- Purpose: the hand lever with which a lifter swings a catch open and shut.
- Datum: the catch's pivot axis. The part stands on a steel hub, 31.75 mm across and 44.5 mm long, on that axis.
- With the catch shut, the middle of the hand should be about 190 mm above and 115 mm in front of the datum, in line with the fixed hand-holds.
- A bought closed rubber grip for 1 inch (25.4 mm) tube takes the last 122 mm.
- Motion: 16° to the rear opens the catch.
- Load: a rough pull of 400 N at the grip, square to the part.
- Sweat and disinfectant.
- 120 a year.

The hand's place is √(190² + 115²) = 222 mm from the pivot, along a line that leans 31° forward. A straight tube reaches it without a bend. Adding half the grip's depth gives a length of about 282 mm from the axis.

The grip sets 25.4 mm outside. A 400 N pull acts 205 mm from the hub's surface, so the weld sees 82 N m. With a 3 mm wall that is 77 MPa, and S355 leaves a factor above 4 for a handle that people will lean on.

The lower end is coped to the hub's 15.9 mm radius. The tube is narrower than both the hub's diameter and its length, so the weld runs all the way round. The top is sawn square and stays open under the grip, which goes on after powder coating.

The model, in FreeCAD:

```python
"""Catch handle. It lies along x, and z is the catch's pivot axis; in place, with the catch shut, x points up and leans 31 degrees forward."""

import FreeCAD as App
import Part
from FreeCAD import Vector

POST_D = 101.6
HANDLE_D = 25.4
HANDLE_WALL = 3
HUB_D = 31.75
CATCH_HANDLE_L = 282
CATCH_HANDLE_EAR = 9


def round_tube(d, start, end, wall):
    base = Vector(start, 0, 0)
    axis = Vector(1, 0, 0)
    outer = Part.makeCylinder(d / 2, end - start, base, axis)
    inner = Part.makeCylinder(d / 2 - wall, end - start, base, axis)
    return outer.cut(inner)


def cope(tube, d):
    """Cuts the saddle in which a tube of diameter d lies."""
    cutter = Part.makeCylinder(d / 2, 2 * POST_D, Vector(0, 0, -POST_D))
    # Half a turn keeps the cylinder's seam out of the saddle.
    cutter = cutter.rotated(Vector(0, 0, 0), Vector(0, 0, 1), 180)
    return tube.cut(cutter)


handle = round_tube(HANDLE_D, CATCH_HANDLE_EAR, CATCH_HANDLE_L, HANDLE_WALL)
handle = cope(handle, HUB_D)

result = handle
Part.show(result)
```
